Joins a robot arm to the pedestal of its carrier. Datum: the pedestal's top, on the arm's axis.

- Pedestal: 15 mm steel with a 90 hole for wires; four M8 threads on a 136 circle at 45°; two 6 mm dowels on the same circle, at 0° and 180°.
- Arm: a spigot of 101.9 diameter, 14 long, comes down from a collar whose face is 30 above the datum. It has six radial M5 threads 7 below that face, from 30° on, and a 4 mm pin at 0°, 4 below it. The M5 screws go in from outside and are countersunk.
- A rubber ring of 110.3 bore and 14 width, stretched over a 112 seat, covers those screws.
- The cover round the foot has a 163 hole, sealed by foam on the foot's edge.
- Loads: 147 N m of tipping held, 303 N m in a brake jolt about any axis.
- 40 a year. The arm must go back in the same position after service.

Everything here is concentric, so the foot is turned from 6061-T6 bar: a 160 flange, 15 thick, under a 112 collar, 30 high in all. The spigot drops into a 102 bore, 14.5 deep, and its shoulder rests on the foot's top face. Below it a 96 bore leaves the wires free.

A jolt is worst across a diagonal, where one of the four M8 screws works alone over 136 mm: 303 / 0.136 is 2.2 kN, light for M8. Their heads are sunk 8.5 mm, which leaves 6.5 mm of metal under them.

Six M5 screws hold the spigot. Twisting loads them with 303 / (6 x 0.051) = 1.0 kN each. Tipping loads the worst one with 303 / (3 x 0.051) = 2.0 kN; an M5 of class 8.8 shears at about 6.8 kN. The 112 collar gives 5 mm of wall for their countersinks and the seat for the rubber ring.

One dowel hole is round and the other a 7.5 mm slot toward it. The round one locates and the slot clocks, so small errors in spacing don't jam the foot. A 4.1 mm slot in the collar takes the arm's pin.

The model, in build123d:

```python
"""Arm foot."""

from collections import namedtuple
from functools import cache
from build123d import *

FOOT_D, FOOT_T, FOOT_H, FOOT_PCD = 160, 15, 30, 136
COLLAR = 2.5
WEAR_GAP = 1.2
WEB = 5
PIN_D = 4
PIN_SLOT = 7
DOWEL_D = 6
RACE_W = 7
RACE_LIP = 1.5
POST = 15
BOARD_T = 1.6
NOSE_GAP = 1
STAR_T = 1.5
STAR_AIR = 1
CLUTCH_L = 7
FRICTION_T = 0.5
FLAT_DEEP = 1
ROTOR_SEAL_W = 4


class Joint:
    """One size of arm joint. z runs along its axis from the output to the cap, x along the stub, whose axis is at z = 0."""

    def __init__(self, **sizes):
        vars(self).update(sizes)
        self.end = -self.out + COLLAR + WEAR_GAP  # the housing's open end
        self.spline = -self.out + WEB  # the reducer's output face
        self.back = self.spline + self.reducer_l
        self.seat = self.back + self.adapter  # the housing's inner flange
        self.floor = self.seat + 1  # of the motor carrier
        self.rotor = self.floor + 4
        self.stack = self.rotor + 2
        self.star = self.stack + self.stack_l + self.overhang + STAR_AIR
        self.shoulder = self.star - FRICTION_T  # of the rotor shaft, under the clutch
        self.spring = self.star + STAR_T + FRICTION_T
        self.under = self.star + STAR_T + STAR_AIR  # the end plate's lower face
        self.plate = self.star + CLUTCH_L  # where its bearing starts
        self.rim = self.plate + 2.5
        self.deck = self.plate + RACE_W + RACE_LIP  # top of the end plate
        self.board = self.deck + POST
        self.post_top = self.board + BOARD_T + POST
        self.post_r = self.stator_d / 2 + 3
        self.cup_r = self.stator_d / 2 + 6
        self.reader_r = self.encoder_d / 2 + 0.4
        self.star_seat = self.race[0] + 3  # the rotor shaft's step under the brake disc
        self.flats = self.star_seat - 2 * FLAT_DEEP  # on that step: they drive the friction washers
        self.nose = self.spline - ROTOR_SEAL_W + NOSE_GAP  # the rotor shaft's end, in its seal
        self.wire_r = self.stator_d / 2 + 8.5  # the harness passes the motor here


LARGE = Joint(
    name="Large", barrel=126, bore=116, mouth=116, out=62, top=81, slant=42, crown=(66, 55, 79),
    stub=78, stub_d=114, band=112, socket=102, spigot=14, hollow=86, radial=(5, 12), window=(50, 30),
    reducer_d=110, reducer_l=33, ring_l=19, ring_pcd=102, spline_d=85, spline_pcd=77, flex_d=63, screws=(12, 16), screw=4, long=35, short=12,  # size 25
    adapter=5, flange=11, pilot=93, stator_d=76, stack_l=26, overhang=5, gap_d=52, rotor_bore=38,
    race=(25, 37, 28.8), shaft_bore=19.5, guard=(18, 15), star_d=(64, 36), spoke=8, brake_r=30, encoder_d=36, board_d=92, lead_hole=16,
    output_seal=(100, 120), rotor_seal=(24, 32), cores=3, wire=2.4, motor_plug=44, preload=(2.1, 120), clutch=330,
    tube=(90, 2.5), flare=24, rated=140, peak=200, slips=2.1, speed=150)  # 2 N m x 101 x 0.7; the reducer bears 140 on average and 204 at a start
PITCH = {3: 0.5, 4: 0.7, 5: 0.8, 6: 1, 8: 1.25, 10: 1.5}
CLEAR = {3: 3.4, 4: 4.5, 5: 5.5, 6: 6.6, 8: 9, 10: 11}
UP = (Align.CENTER, Align.CENTER, Align.MIN)
Holes = namedtuple("Holes", "places d depth kind mouth", defaults=("drill", 0))


def around(pcd, angles, z, way=1):
    """Places on a bolt circle, looking up or down."""
    return [Rot(0, 0, a) * Pos(pcd / 2, 0, z) * Rot(0 if way > 0 else 180, 0, 0) for a in angles]


def evenly(count, first=0):
    return [first + 360 * k / count for k in range(count)]


def rod(d, z0, z1, mode=Mode.ADD):
    with Locations((0, 0, min(z0, z1))):
        Cylinder(d / 2, abs(z1 - z0), align=UP, mode=mode)


def block(x, y, z, mode=Mode.ADD):
    """A box between two values on each axis."""
    with Locations((sum(x) / 2, sum(y) / 2, sum(z) / 2)):
        Box(abs(x[1] - x[0]), abs(y[1] - y[0]), abs(z[1] - z[0]), mode=mode)


def drill(*groups):
    for holes in groups:
        with Locations(*holes.places):
            rod(holes.d, 0.5 * (holes.kind != "blind"), -holes.depth, Mode.SUBTRACT)
            if holes.kind == "dowel":  # the drill goes 0.5 deeper than the reamer, and leaves its point
                pilot = holes.d - 0.2
                rod(pilot, 0, -holes.depth - 0.5, Mode.SUBTRACT)
                with Locations(Pos(0, 0, -holes.depth - 0.5) * Rot(180, 0, 0)):
                    Cone(pilot / 2, 0, 0.3 * pilot, align=UP, mode=Mode.SUBTRACT)
            if holes.kind == "blind":  # the tapping drill goes three pitches deeper
                rod(holes.d - PITCH[holes.d], 0, -holes.depth - 3 * PITCH[holes.d], Mode.SUBTRACT)
            if holes.mouth:
                with Locations((0, 0, (holes.d - holes.mouth) / 2)):
                    Cone(holes.d / 2, holes.mouth / 2 + 0.3, (holes.mouth - holes.d) / 2 + 0.3, align=UP, mode=Mode.SUBTRACT)


def chamfered(corners):
    """An outline whose corners (u, v, c) are broken by c."""
    points = []
    for before, corner, after in zip(corners[-1:] + corners[:-1], corners, corners[1:] + corners[:1]):
        at = Vector(corner[:2])
        points += [at + (Vector(other[:2]) - at).normalized() * corner[2] for other in (before, after)] if len(corner) > 2 else [at]
    return [(p.X, p.Y) for p in points]


def outline(corners, plane=Plane.XZ):
    """A sketch of straight sides; on XZ it is the half section (r, z) of a turned piece."""
    points = chamfered(corners)
    if sum(a[0] * b[1] - a[1] * b[0] for a, b in zip(points, points[1:] + points[:1])) < 0:
        points.reverse()
    with BuildSketch(plane) as sketch:
        Polygon(*points, align=None)
    return sketch.sketch


HEADS = {"ISO4762": {3: (5.5, 3, 2.5), 4: (7, 4, 3), 6: (10, 6, 5), 8: (13, 8, 6), 10: (16, 10, 8)},  # across, high, key
         "ISO7380": {4: (7.6, 2.2, 2.5), 5: (9.5, 2.75, 3), 6: (10.5, 3.3, 4), 10: (17.5, 5.5, 6)},
         "ISO10642": {4: (8.96, 2.48, 2.5), 5: (11.2, 3.1, 3)},
         "TAPPING": {3.5: (6.6, 2.9, 2.5)}}


def radial_places(j, d):
    return [Rot(0, 0, a) * Pos(d / 2, 0, -j.spigot / 2) * Rot(0, 90, 0) for a in evenly(6, 30)]


def socket_holes(j, at):
    return Holes([at * p for p in radial_places(j, j.band)], CLEAR[j.radial[0]], (j.band - j.socket) / 2 + 0.5, "drill", HEADS["ISO10642"][j.radial[0]][0] + 0.6)


def pin_slot(j, at):
    with Locations(at):
        block((j.socket / 2 - 1, j.band / 2 + 1), (-PIN_D / 2 - 0.05, PIN_D / 2 + 0.05), (-PIN_SLOT, 1), Mode.SUBTRACT)


def foot_section(j=LARGE):
    """The half section (r, z). z = 0 is the foot's top face, 30 above the pedestal's top."""
    return [(j.socket / 2 - 3, -FOOT_H, 0.5), (FOOT_D / 2, -FOOT_H, 0.5), (FOOT_D / 2, FOOT_T - FOOT_H, 2), (j.band / 2, FOOT_T - FOOT_H), (j.band / 2, 0, 0.3),
            (j.socket / 2, 0, 0.5), (j.socket / 2, -j.spigot - 0.5), (j.socket / 2 - 3, -j.spigot - 0.5)]


FOOT_BOLTS, FOOT_DOWELS, FOOT_SINK = evenly(4, 45), (0, 180), 8.5
FOOT_SLOT = 7.5  # one dowel hole is a slot toward the other: the round one locates the foot and the slot clocks it


def foot_holes():
    return [Holes(around(FOOT_PCD, FOOT_BOLTS, FOOT_T - FOOT_H), CLEAR[8], FOOT_T), Holes(around(FOOT_PCD, FOOT_BOLTS, FOOT_T - FOOT_H), 14, FOOT_SINK, "flat"),
            Holes(around(FOOT_PCD, FOOT_DOWELS, FOOT_T - FOOT_H), DOWEL_D + 0.02, FOOT_T, "ream"), socket_holes(LARGE, Pos())]


@cache
def make_arm_foot():
    with BuildPart() as foot:
        revolve(outline(foot_section()), Axis.Z)
        pin_slot(LARGE, Pos())
        bolts, sinks, dowels, radial = foot_holes()
        with BuildSketch(dowels.places[0]):
            SlotOverall(FOOT_SLOT, dowels.d)
        extrude(amount=-FOOT_T, mode=Mode.SUBTRACT)
        drill(bolts, sinks, dowels._replace(places=dowels.places[1:]), radial)
    return foot.part


result = make_arm_foot()
```
